A lifting arm's head turns endlessly round this fixed spindle. Heights are from the underside of its flange.

- Below: a 5 mm disc, then a 24 mm cap with a 60 mm bore; eight M16 screws on a 165 mm circle.
- Shaft seal for 115 mm, between 45 and 55 mm.
- Lower taper roller bearing, bore 100 mm, width 25 mm, resting at 58 mm.
- Upper one, bore 80 mm, its top at 319.25 mm.
- Between the two inner rings a spacer tube, from 83 to 293.25 mm, bore 101 mm, narrowing to 81 mm at its top. The nut clamps both rings on it.
- Above it a 1.75 mm tab washer with a 10 mm tab, then a nut M80 x 2, 15 mm high.
- A dust cap at 339 mm, with a G3/4 rotary union through it, fed by a 12 mm hose from below.

The inner rings must slide on by hand. Bending is 6.5 kN m, and its direction goes round with the arm. 150 a year.

Because the arm goes round a fixed spindle, every fibre sees the full stress in both directions. I therefore use quenched and tempered 42CrMo4, turned and ground, and soften the shoulders: 4 mm radius at the flange, 1.5 mm at the lower seat. There the nominal stress is 6.5 kN m / 97,800 mm3 = 66 MPa. The 1.5 mm radius raises it about 2.5 times, to 165 MPa. The steel, with 750 MPa of tensile strength at this thickness, bears about 0.5 x 0.6 x 750 = 225 MPa in both directions, the 0.6 being for size and surface, so it holds.

The bearing seats are ground 0.03 mm under size so the rings slide on. As the load goes round them, such loose rings tend to creep, by up to 0.09 mm a turn. The nut clamps them on the spacer against this, and the seats are greased, as some creep may remain. Between them the shaft is waisted, so the lower ring and a spacer pass freely.

The flange is 200 mm by 22 mm, with 17.5 mm holes. A 25 mm bore passes the hose and ends in a G3/4 thread 18 mm deep. The thread's core is only 24.5 mm, so the 25 mm bore is drilled from below and stops short of it. The keyway for the tab is 11 mm wide and 4 mm deep. The top stops at 338 mm, 1 mm under the dust cap.

The part in CadQuery (millimetres):

```python
"""Main spindle."""

import cadquery as cq

LEAD = 0.5  # lead-in chamfer
RUN = 0.05  # running clearance, off the shaft
CLEAR = 17.5
G34 = (26.44, 1.814)  # ISO 228 pipe threads

# bearings to ISO 355
LOWER_BORE, LOWER_WIDTH = 100, 25
UPPER_BORE, UPPER_WIDTH = 80, 28.25

HUB_H = 300
LAND = 115
FLANGE_D, FLANGE_T = 200, 22
CIRCLE, SCREWS = 165, 8
PITCH = 2
NUT_H = 15
TAB_W, TAB_T = 10, 1.75  # tab washers to DIN 5406

HUB_Z = 45
LAND_Z = 58
DUST_T = 6
SPINDLE_BORE = 25
SPIGOT_D = 60
SPIGOT_L = 12
UNION_TAP = 18
CONE_PLAY = 0.03
WAIST = 4
SEAT_R, LAND_R = 1.5, 4  # a spindle's fillets
KEY_PLAY = 1
KEY_DEEP = 4
KEY_R = 2.5
RELIEF_W = 4

hub_top = HUB_Z + HUB_H
nut_z = hub_top - DUST_T - 3 - NUT_H
upper_seat = nut_z - TAB_T - UPPER_WIDTH  # the hub's shoulder under the upper bearing
top = hub_top - DUST_T - 1
key_end = nut_z - TAB_T - 1.5  # the lower end of the keyway for the tab washer

port = G34[0]
thread = nut_z - 0.5
root = UPPER_BORE - 1.5 * PITCH

# radii of the turned profile
bore_r = SPINDLE_BORE / 2
spigot_r = (SPIGOT_D - RUN) / 2
flange_r = FLANGE_D / 2
land_r = LAND / 2
lower_r = (LOWER_BORE - CONE_PLAY) / 2
upper_r = (UPPER_BORE - CONE_PLAY) / 2
thread_r = UPPER_BORE / 2

# the waist between the two bearing seats
low, high = LAND_Z + LOWER_WIDTH + 2, upper_seat - 4

part = (
    cq.Workplane("XZ")
    # spigot
    .moveTo(bore_r, 1 - SPIGOT_L)
    .lineTo(bore_r + 1, -SPIGOT_L)
    .lineTo(spigot_r - 1, -SPIGOT_L)
    .lineTo(spigot_r, 1 - SPIGOT_L)
    .lineTo(spigot_r, 0)
    # flange
    .lineTo(flange_r - LEAD, 0)
    .lineTo(flange_r, LEAD)
    .lineTo(flange_r, FLANGE_T - 1)
    .lineTo(flange_r - 1, FLANGE_T)
    .lineTo(land_r + LAND_R, FLANGE_T)
    .tangentArcPoint((-LAND_R, LAND_R))
    # land and lower bearing seat
    .lineTo(land_r, LAND_Z - 1.5)
    .lineTo(land_r - 1.5, LAND_Z)
    .lineTo(lower_r + SEAT_R, LAND_Z)
    .tangentArcPoint((-SEAT_R, SEAT_R))
    .lineTo(lower_r, low)
    # waist and upper bearing seat
    .lineTo((LOWER_BORE - WAIST) / 2, low + 3 * WAIST)
    .lineTo((UPPER_BORE - WAIST) / 2, high - 3 * WAIST)
    .lineTo(upper_r, high)
    .lineTo(upper_r, thread - RELIEF_W)
    # thread relief and thread
    .lineTo(root / 2, thread - RELIEF_W)
    .lineTo(root / 2, thread)
    .lineTo(thread_r, thread)
    .lineTo(thread_r, top - 1.5)
    .lineTo(thread_r - 1.5, top)
    # port
    .lineTo(port / 2, top)
    .lineTo(port / 2, top - UNION_TAP)
    .lineTo(bore_r, top - UNION_TAP)
    .close()
    .revolve(360, (0, 0, 0), (0, 1, 0))
)

keyway = (
    cq.Workplane("XY", origin=(UPPER_BORE / 2, 0, key_end))
    .rect(2 * KEY_DEEP, TAB_W + KEY_PLAY)
    .extrude(top - key_end)
    .edges("|Z")
    .fillet(KEY_R)
)

flange_holes = (
    cq.Workplane("XY")
    .polarArray(CIRCLE / 2, 180 / SCREWS, 360, SCREWS)
    .circle(CLEAR / 2)
    .extrude(FLANGE_T)
)

result = part.cut(keyway).cut(flange_holes)
```
